- Carries both arm drives and the neck of a guide robot on top of its column. The two arm axes must be in line.
- Datum: middle of the column's four screws, on its top face; x left, y back, z up (mm).
- Column: M4 screws from below at (±134, ±22).
- Arm axes: along x at y 0, z 43. Bearing housings seat at x ±118, each with four M4 on a 54 circle, and 4 mm dowels 28 below and 26 above the axis on a line whose lower end is swung 20 degrees forward of vertical. The M4 lie at 45 degrees to that line.
- Arm gearmotors: 42 square, 96 long, inside; 22 mm pilot, four M3 on a 28 circle.
- Neck housing: 44 mm, axis at y 5, flange seat at z 111, four M4 on a 54 circle, 25 and 125 degrees to each side of the front; a 5 mm sensor at y -22.
- Neck gearmotor: shaft up, hanging just below the level of that seat at y 49, 80 long; 42 square, 22 mm pilot and four M3 as on the arms' motors.
- Camera bracket: M4 at (±40, -26) on top.
- Load: 16 N m at either arm. 300 a year.

Two faces across the arm axes and one across the neck make a hat section. I bend it from one 4 mm sheet of S235, 72 mm deep, and zinc plate it. An arm that is pulled sideways bends its leg: 16,000 / 192 = 83 MPa if one side of the seat takes it all, well under the steel's 235.

The legs' outer faces are 236 mm apart. With 96 mm of motor behind each 4 mm leg, 36 mm stay free in the middle for leads. The motors fill the inside, so the feet turn outward, 27 mm, and the column's screws reach them there.

The neck's motor sits 44 mm behind the neck, beyond the roof's edge. A rounded tongue, 56 mm wide, extends the roof over it.

Bending shifts holes, so pilots, dowel holes and threads are finished in a jig afterwards, which puts both legs' holes in line. The 4 mm sheet gives M4 screws more than five turns of thread.

The model, in build123d:

```python
"""Shoulder frame. It is drawn from the brief's datum; the constants for heights, and the places made from them, count from the floor, 1077 lower."""

import math
from build123d import *

SIDES = (1, -1)  # the robot's left and right
NECK_Y = 5
CLEAR = {3: 3.4, 4: 4.5, 5: 5.5, 8: 9, 10: 11}  # clearance holes
COLUMN_TOP_Z = 1073
FRAME_T = 4
SHOULDER_Z = 1120
SHOULDER_RANGE = (-20, 60)
FRAME_HALF, FRAME_DEPTH, FRAME_TOP, FRAME_FOOT = 118, 72, 1188, 27
FRAME_SCREWS = [(side * (FRAME_HALF + 16), y) for side in SIDES for y in (-22, 22)]
DEPTH_BRACKET_FEET = [(-40, -26), (40, -26)]
GEARHEAD_PILOT = 22
GEARHEAD_CIRCLE = 28
PIN_PRESS = 0.03
SLIP = 0.03
HOUSING_D = 44
HOUSING_CIRCLE = 54
HOUSING_FLANGE = 5
HOUSING_DOWELS = [(28, 0), (-26, 0)]
DOWEL_D = 4
NECK_FACE = FRAME_TOP + HOUSING_FLANGE
NECK_SCREW_ANGLES = (-125, -25, 25, 125)
MODULE = 1
GEAR_TEETH = 66
PINION_TEETH = 22
PAN_MOTOR_Y = NECK_Y + MODULE * (GEAR_TEETH + PINION_TEETH) / 2


def on(point, up=(0, 0, 1), across=None):
    """A place whose z axis points along up."""
    return Plane(origin=point, z_dir=up, x_dir=across or ((0, 0, 1) if abs(Vector(up).normalized().X) > 0.99 else Vector(1, 0, 0) - Vector(up) * Vector(up).X / Vector(up).length ** 2)).location


def circle_of(diameter, angles=(45, 135, 225, 315)):
    return [(diameter / 2 * math.cos(math.radians(a)), diameter / 2 * math.sin(math.radians(a))) for a in angles]


def shifted(points, x=0, y=0):
    return [(a + x, b + y) for a, b in points]


def folded(plane, line, t, start, end):
    """Sheet of thickness t, bent to an inner radius of t (1.5 t from 5 mm), along a middle line drawn in plane."""
    inner = t if t < 5 else 1.5 * t
    points, flanks, radii = [Vector(p) for p in line], ([], []), {}
    ways = [(b - a).normalized() for a, b in zip(points, points[1:])]
    for k, point in enumerate(points):
        near = ways[max(k - 1, 0):k + 1]
        left = sum((Vector(-way.Y, way.X) for way in near), Vector()) * (t / 2 / (1 + near[0].dot(near[1]) if len(near) == 2 else 1))
        for flank, hand in zip(flanks, (1, -1)):
            flank.append(point + left * hand)
            if len(near) == 2:
                radii[tuple(flank[-1])] = inner if near[0].cross(near[1]).Z * hand > 0 else inner + t
    with BuildPart() as part:
        with BuildSketch(plane.offset(start)) as section:
            outline = flanks[1] + flanks[0][::-1]
            Polygon(*outline, align=None)
            for corner, radius in radii.items():
                fillet(section.vertices().sort_by_distance(corner)[0], radius)
        extrude(amount=end - start, dir=plane.z_dir)
    return part.part


def hat(half, height, foot, t, depth):
    """A hat section in the XZ plane that stands on z = 0; half and height are taken outside."""
    x, top = half - t / 2, height - t / 2
    return folded(Plane.XZ, [(-half - foot, t / 2), (-x, t / 2), (-x, top), (x, top), (x, t / 2), (half + foot, t / 2)], t, -depth / 2, depth / 2)


def pierce(d, points, plane=Plane.XY, depth=None):
    """Holes in the piece that is being built: right through, or to that depth on each side of plane."""
    with Locations(plane), Locations(*points):
        Hole(d / 2, depth)


def plan(places):
    return [(place.position.X, place.position.Y) for place in places]


FRAME_Z = COLUMN_TOP_Z + FRAME_T


def shoulder(side, turn=0):
    """A place on the shoulder's axis at the frame's outer face: z points outward, x down, or swung forward by turn."""
    return on((side * FRAME_HALF, 0, SHOULDER_Z), (side, 0, 0), (0, -math.sin(math.radians(turn)), -math.cos(math.radians(turn))))


HOUSINGS = [shoulder(side, sum(SHOULDER_RANGE) / 2) for side in SIDES]
NECK = on((0, NECK_Y, NECK_FACE), across=(0, -1, 0))  # x points forward
NECK_SCREWS = circle_of(HOUSING_CIRCLE, NECK_SCREW_ANGLES)
PAN_HOME = (HOUSING_CIRCLE / 2, 0)


def under_housing(spots):
    """Where points of a shoulder housing's flange lie on the frame's legs."""
    return [(p.Y, p.Z - FRAME_Z) for p in ((HOUSINGS[0] * Pos(*at)).position for at in spots)]


height, axis = FRAME_TOP - FRAME_Z, SHOULDER_Z - FRAME_Z
with BuildPart() as part:
    add(hat(FRAME_HALF, height, FRAME_FOOT, FRAME_T, FRAME_DEPTH))
    with BuildSketch(Plane.XY.offset(height)):
        with Locations((0, PAN_MOTOR_Y - 10)):
            RectangleRounded(56, 60, 16)
    extrude(amount=-FRAME_T)
    pierce(4, FRAME_SCREWS + DEPTH_BRACKET_FEET)
    pierce(HOUSING_D + 0.2, [(0, NECK_Y)])
    pierce(GEARHEAD_PILOT + SLIP, [(0, PAN_MOTOR_Y)])
    pierce(CLEAR[3], shifted(circle_of(GEARHEAD_CIRCLE), y=PAN_MOTOR_Y))
    pierce(4, plan(NECK * Pos(*at) for at in NECK_SCREWS))
    pierce(CLEAR[5], plan([NECK * Pos(*PAN_HOME)]))
    pierce(GEARHEAD_PILOT + SLIP, [(0, axis)], Plane.YZ)
    pierce(CLEAR[3], shifted(circle_of(GEARHEAD_CIRCLE), y=axis), Plane.YZ)
    pierce(4, under_housing(circle_of(HOUSING_CIRCLE)), Plane.YZ)
    pierce(DOWEL_D - PIN_PRESS, under_housing(HOUSING_DOWELS), Plane.YZ)

result = part.part
```
